- The upper surface of a drone's right wing panel.
- Datum: the leading edge at the root. Distances run outboard and aft.
- Wing shape: span 780 mm; chord 440 mm at the root, 240 mm at the tip; leading edge swept 31.5°. The upper surface rises to 7.4% of the chord and is reflexed toward the rear.
- Lower skin: meets it at the chord plane, along the leading edge, the tip and the trailing edge on both sides of the elevon.
- Body: leave a 0.4 mm seam at the root. The body's side is upright there, and the panel slopes down 2.5° toward its tip.
- Elevon: its hinge line runs at 77% of the chord, from 238 to 700 mm outboard. It moves ±20° and its own skin starts 0.6 mm behind that line.
- Fin screw: a 7 mm head goes in from above at 764 mm outboard, 556 mm aft.
- Support: ribs and webs beneath, bonded.
- Air load: about 0.35 kPa at 25 m/s.
- 200 a year, without large production moulds.

A sheet this size, with ribs and webs behind it, needs an exact shape more than strength. Vacuum forming gives that over a simple one-sided form. Laying up glass would cost about an hour for each skin, and an injection mould is ruled out. The skin is ABS, 0.5 mm thick after forming, and thins to between 0.3 and 0.4 mm right at the leading and trailing edges.

The shape must lift off its form, so it ends at the chord plane, and the tip's end wall leans 6°.

A router then trims it. The elevon's notch starts 0.6 mm ahead of the hinge line, so the gap on top is only 1.2 mm wide; it has the same clearance past each end of the elevon. The notch's inner corners are rounded to 1.5 mm, because a sharp corner in thin sheet starts a crack. An 8.5 mm hole near the tip lets the fin screw's 7 mm head through to its seat below. Red paint finishes the outside.

The part in build123d (millimetres):

```python
"""Right upper skin."""

import math
from functools import cache
from build123d import *

ROOT_X, ROOT_Y, ROOT_CHORD = 220, 330, 440  # the wing seam, and its leading edge
PANEL_SPAN, TIP_CHORD, SWEEP, ANHEDRAL = 780, 240, 31.5, 2.5
WING_WALL = 0.5
TIP_DRAFT = 6  # of the wing tip's end wall
EDGE = 0.9  # half the trailing edge's thickness
PARTING = 0.09
GLUE = 0.15
SEAM = 0.4
CHORD_STEPS = (0, 0, 4, 13, 27, 43, 60, 76, 89, 98, 100)  # where the heights below stand, per cent of the chord
SECTION_TOP = (1.5, 4.1, 6.9, 7.8, 6.5, 3.9, 1.8, 0.9, 0.5)  # per cent of the chord; the reflex trims at 19 m/s with the elevons 3 degrees up
SECTION_BOTTOM = (1.2, 2.5, 3.8, 4.2, 4.0, 3.7, 3.1, 1.9, 0.7)
FIN_X = 764
FIN_SCREW_Y = 556
FIN_PEG_Y = 660
FIN_PEG_SLOT = (5.3, 4.5)  # along the chord: the seat places the fin, and the peg only clocks it
FIT = 0.1
HINGE_SHARE = 0.77
ELEVON_END = 700
ELEVON_L = 500
HINGE_GAP = 1.2
END_GAP = 1.2
WEB_BACK = 4
KNUCKLE_D = 3
HORN_AT = 150
SERVO_AHEAD = 70
SERVO_TILT = 2
COVER_SIZE = (67, 58)
COVER_MID = (16.5, -8)
COVER_TOP = -5.2
CUT, KEEP = Mode.SUBTRACT, Mode.INTERSECT


def sin(angle):
    return math.sin(math.radians(angle))


def cos(angle):
    return math.cos(math.radians(angle))


def tan(angle):
    return math.tan(math.radians(angle))


def solve(rising, target, low, high):
    for _ in range(45):
        mid = (low + high) / 2
        low, high = (mid, high) if rising(mid) < target else (low, mid)
    return mid


def spline(points, t):
    """The point at t, 0 to 1, on the cubic B-spline that these control points steer."""
    spans = len(points) - 3
    k = min(max(int(t * spans), 0), spans - 1)
    knot = [min(max(k + i - 3, 0), spans) / spans for i in range(7)]
    d = list(points[k:k + 4])
    for r in (1, 2, 3):
        for j in range(3, r - 1, -1):
            a = (t - knot[j]) / (knot[j + 4 - r] - knot[j])
            d[j] = [p + a * (q - p) for p, q in zip(d[j - 1], d[j])]
    return d[3]


def wing_row(x):
    """Front, back and heights of the panel's section at x."""
    chord = ROOT_CHORD + (TIP_CHORD - ROOT_CHORD) * x / PANEL_SPAN
    return (x * tan(SWEEP), x * tan(SWEEP) + chord, *(h * chord / 100 for h in SECTION_TOP + SECTION_BOTTOM))


def chord_y(x, share):
    front, back = wing_row(x)[:2]
    return front + (back - front) * share


def chord_sweep(share):
    return math.degrees(math.atan2(chord_y(PANEL_SPAN, share) - chord_y(0, share), PANEL_SPAN))


NET_STEPS = [(s,) for s in CHORD_STEPS]


def skin(row, x, u, side):
    """A point of the upper (1) or lower (-1) skin, u running from the front to the back, and the outward normal there."""
    def at(x, u):
        front, back, *heights = row(x)
        share, z = spline(list(zip(CHORD_STEPS, (0, *(heights[:9] if side > 0 else heights[9:]), EDGE))), u)
        return Vector(x, front + (back - front) * share / 100, side * z)
    point = at(x, u)
    return point, ((at(x + 0.01, u) - point).normalized().cross((at(x, u + 1e-5) - point).normalized()) * side).normalized()


def skin_over(row, x, y, side):
    front, back = row(x)[:2]
    return skin(row, x, solve(lambda u: spline(NET_STEPS, u)[0], 100 * (y - front) / (back - front), 0, 1), side)


def height(row, x, y, side, wall=0):
    """z of the skin at x, y, or of a face that lies `wall` inside it."""
    point, normal = skin_over(row, x, y, side)
    return point.Z - wall / normal.Z


def hull(row, stations, wall):
    """A solid lofted along the span through whole sections, `wall` inside the skin."""
    def inset(x, u, side):
        point, normal = skin(row, x, u, side)
        flat = Vector(normal.X, normal.Y, 0)
        if u == 0:
            normal = flat
        if u == 1 and flat.length < 0.7:  # the skin closes round the trailing edge
            normal = Vector(row(x)[1] - row(x + 1)[1], 1, 0).normalized() * 0.7 + Vector(0, 0, normal.Z)
        point -= normal * wall
        return Vector(x, point.Y, point.Z) if x in (stations[0], stations[-1]) else point
    wires = []
    for x in stations:
        top, bottom = ([inset(x, k / 32, side) for k in range(33)] for side in (1, -1))
        bottom[0] = top[0]
        wires.append(Wire([*(Edge.make_spline(line, parameters=list(range(33))) for line in (top, bottom)), Edge.make_line(top[-1], bottom[-1])]))
    return Solid.make_loft(wires, ruled=len(stations) == 2)


@cache
def wing_hull(wall=0):
    with BuildPart() as wing:
        add(hull(wing_row, [-15, PANEL_SPAN + 15], wall))
        for side in (1, -1):  # the tip's end wall, with draft from the parting
            split(bisect_by=Plane(origin=(PANEL_SPAN - wall, 0, 0), z_dir=(cos(TIP_DRAFT), 0, side * sin(TIP_DRAFT))), keep=Keep.BOTTOM)
    return wing.part


def block(x0, x1, y0, y1, z0, z1, mode=Mode.ADD):
    with Locations(((x0 + x1) / 2, (y0 + y1) / 2, (z0 + z1) / 2)):
        Box(abs(x1 - x0), abs(y1 - y0), abs(z1 - z0), mode=mode)


def post(x, y, z0, z1, d, mode=Mode.ADD):
    with Locations((x, y, (z0 + z1) / 2)):
        Cylinder(d / 2, abs(z1 - z0), mode=mode)


def grid(size, mid=(0, 0)):
    return [(mid[0] + i * size[0] / 2, mid[1] + j * size[1] / 2) for i in (-1, 1) for j in (-1, 1)]


def facing(at, z, x=None):
    return Plane(origin=at, x_dir=x, z_dir=z).location


def spot(place, *at):
    return (place * Pos(*at)).position


ON_BODY = Pos(ROOT_X, ROOT_Y, 0) * Rot(0, ANHEDRAL, 0)
HINGE_SWEEP = chord_sweep(HINGE_SHARE)
ELEVON_START = ELEVON_END - ELEVON_L * cos(HINGE_SWEEP)
HINGE_PLAN = Pos(ELEVON_START, chord_y(ELEVON_START, HINGE_SHARE)) * Rot(0, 0, HINGE_SWEEP)  # x along the hinge, y aft of it


def plan(place, s, t=0):
    return tuple(spot(place, s, t))[:2]


def hinge_point(s):
    point, normal = skin_over(wing_row, *plan(HINGE_PLAN, s), 1)
    return Vector(point.X, point.Y, point.Z - (WING_WALL + GLUE / 2 + KNUCKLE_D / 2) / normal.Z)


def hinge_at(s, normal=Vector(0, 0, 1)):
    axis = (hinge_point(ELEVON_L) - hinge_point(0)).normalized()
    return facing(hinge_point(s), normal - axis * normal.dot(axis), axis)


def servo_place():
    tilted = lambda z: hinge_at(HORN_AT) * Pos(0, -SERVO_AHEAD, z) * Rot(SERVO_TILT, 0, 0)
    thinnest = lambda z: min((p := spot(tilted(z), x, y, COVER_TOP)).Z - height(wing_row, p.X, p.Y, -1) for x, y in grid(COVER_SIZE, COVER_MID))
    return tilted(solve(thinnest, 1.3, -20, 0))


SERVO = servo_place()


def elevon_notch(side):
    front = -HINGE_GAP / 2 if side > 0 else -WEB_BACK
    face = Face(Wire.make_polygon([(-END_GAP, front), (ELEVON_L + END_GAP, front), (ELEVON_L + END_GAP, 120), (-END_GAP, 120)]))
    return HINGE_PLAN * face.fillet_2d(1.5, face.vertices())


def cover_outline(grow, z=0):
    with BuildSketch(Plane.XY.offset(z)) as outline:
        with Locations(COVER_MID):
            RectangleRounded(COVER_SIZE[0] + 2 * grow, COVER_SIZE[1] + 2 * grow, 5 + grow)
    return outline.sketch


def cover_opening():
    return Pos(*tuple(spot(SERVO, 0, 0, COVER_TOP - 2))[:2]) * Rot(0, 0, HINGE_SWEEP) * cover_outline(SEAM)


def skin_holes(side):
    return [(FIN_X, FIN_SCREW_Y, 8.5)] + [(FIN_X, FIN_PEG_Y, FIN_PEG_SLOT[0] + 2 * FIT)] * (side < 0)


@cache
def wing_skin(side):
    with BuildPart() as sheet:
        add(wing_hull())
        block(-10, PANEL_SPAN + 5, -20, 800, side * PARTING, side * 50, KEEP)
        split(bisect_by=Plane(ON_BODY.inverse() * Plane.YZ.offset(ROOT_X + SEAM).location), keep=Keep.TOP)
        add(wing_hull(WING_WALL), mode=CUT)
        extrude(elevon_notch(side), 50, both=True, mode=CUT)
        for x, y, d in skin_holes(side):
            post(x, y, -50, 50, d, CUT)
        if side < 0:
            extrude(cover_opening(), 30, both=True, mode=CUT)
    return sheet.part


shape = wing_skin(1)

with BuildPart() as part:
    add(shape.mirror(Plane.YZ))

result = part.part
```
